- Holds the front wheel of a toy and lets it swivel freely like a castor, up to 140 degrees either way from trailing straight.
- Heights are from the floor, radii from the swivel axis, in mm.
- Wheel: 10 across, hub 3 wide, centre at height 5, turning on a steel pin 1.5 x 6.
- Base: a well 17 across with its roof at 12.3. From the roof a bore rises to 20.3, tapering from 4.5 to 4.2. Its mouth is chamfered to 5.1.
- A step in the well, from radius 6.6 outward and from height 10 to the roof, has flanks set to stop an arm 4 wide at 140 degrees.
- The top of the bore can be reached during assembly.
- Load: up to 100 N, straight down on the toy above the wheel.
- Hair and dust about. 200,000 a year.

It turns on plastic under load, so I choose acetal, moulded with its parting along the middle plane.

The wheel trails by 2.5 mm, which swings it round by itself and keeps its 7.5 mm reach inside the well. A collar 5.9 mm across bears on the well's roof. Its radius of 2.95 mm is more than the trail, so the load falls inside it and the fork stands upright.

The stem tapers like the bore with 0.1 mm of play all round. It ends 0.3 mm above the boss, so a flanged screw can clamp on the stem and still leave the fork free.

The cheeks stand 3.4 mm apart and are 1.3 mm thick: 50 / (1.5 x 1.3) = 26 MPa under the pin. The pin's holes are 0.03 mm tight. A lug 4 mm wide reaches to radius 7.8 mm and meets the step.

The part in OpenSCAD (millimetres):

```openscad
// Fork. The stem stands on the z axis and the wheel trails toward +x.

$fn = 96;
eps = 0.01;

DRAFT = 1;
RIB = 1.2;
PILOT_D = 1.35;
PILOT_DEPTH = 5.6;
GRIP = 0.03;
TRAIL = 2.5;
WELL_D = 17;
WELL_TOP = 12.3;
// the weight comes down inside the thrust collar, so the fork stands upright
STEM_D = 4;
STEM_BOSS_TOP = 20.3;
STEM_LIFT = 0.3;
THRUST_D = 5.9;
STEM_TOP = STEM_BOSS_TOP + STEM_LIFT;
ROLLER_D = 10;
WHEEL_PIN_D = 1.5;
WHEEL_PIN_L = 6;
BRIDGE_Z = [10.5, 11.9];
LUG_R = 7.8;
LUG_W = 4;
FORK_GAP = 3.4;

eye = 2;
front = -THRUST_D / 2 - 0.3;

// A round boss or hole with draft; d holds at its narrow upper end.
module post(d, wide, narrow) {
    translate([0, 0, wide])
        cylinder(h = narrow - wide, r1 = d / 2 + (narrow - wide) * tan(DRAFT), r2 = d / 2);
}

// A cylinder that lies along y, across the toy.
module across(x, d, length, z) {
    translate([x, 0, z])
        rotate([90, 0, 0])
            cylinder(h = length, d = d, center = true);
}

// The pilot hole of a thread-forming screw, with its lead-in.
module pilot(mouth) {
    translate([0, 0, mouth - PILOT_DEPTH])
        cylinder(h = PILOT_DEPTH + eps, d = PILOT_D);
    translate([0, 0, mouth - 0.4])
        cylinder(h = 0.4 + eps, r1 = PILOT_D / 2 - 0.1, r2 = PILOT_D / 2 + 0.3 + eps);
}

// The room between the fork's cheeks, and the hollow in the stem's foot.
module fork_gap() {
    low = FORK_GAP / 2 + (ROLLER_D / 2 + WELL_D) * tan(DRAFT);
    high = FORK_GAP / 2 + (ROLLER_D / 2 - BRIDGE_Z[0]) * tan(DRAFT);
    rotate([90, 0, 90])
        linear_extrude(2 * WELL_D, center = true)
            polygon([[-low, -WELL_D], [low, -WELL_D], [high, BRIDGE_Z[0]], [-high, BRIDGE_Z[0]]]);
    post(STEM_D - 2 * RIB, BRIDGE_Z[0] - eps, STEM_TOP - PILOT_DEPTH - 0.8);
}

// The fork from the side, round below the wheel pin.
module side() {
    polygon(concat(
        [[TRAIL + eye - 0.3, BRIDGE_Z[1]], [front, BRIDGE_Z[1]], [front, BRIDGE_Z[0]]],
        [for (i = [0 : $fn / 2])
            let (a = 180 + i * 360 / $fn)
            [TRAIL + eye * cos(a), ROLLER_D / 2 + eye * sin(a)]]
    ));
}

difference() {
    union() {
        rotate([90, 0, 0])
            linear_extrude(WHEEL_PIN_L, center = true)
                side();
        // meets the step in the well
        translate([0, -LUG_W / 2, BRIDGE_Z[0]])
            cube([LUG_R, LUG_W, BRIDGE_Z[1] - BRIDGE_Z[0]]);
        translate([0, 0, BRIDGE_Z[1] - eps])
            cylinder(h = WELL_TOP - BRIDGE_Z[1] + eps, d = THRUST_D);
        // tapered like its bore; a flanged screw keeps it in
        post(STEM_D, WELL_TOP - eps, STEM_TOP);
    }
    fork_gap();
    pilot(STEM_TOP);
    across(TRAIL, WHEEL_PIN_D - GRIP, WHEEL_PIN_L + 2 * eps, ROLLER_D / 2);
}
```
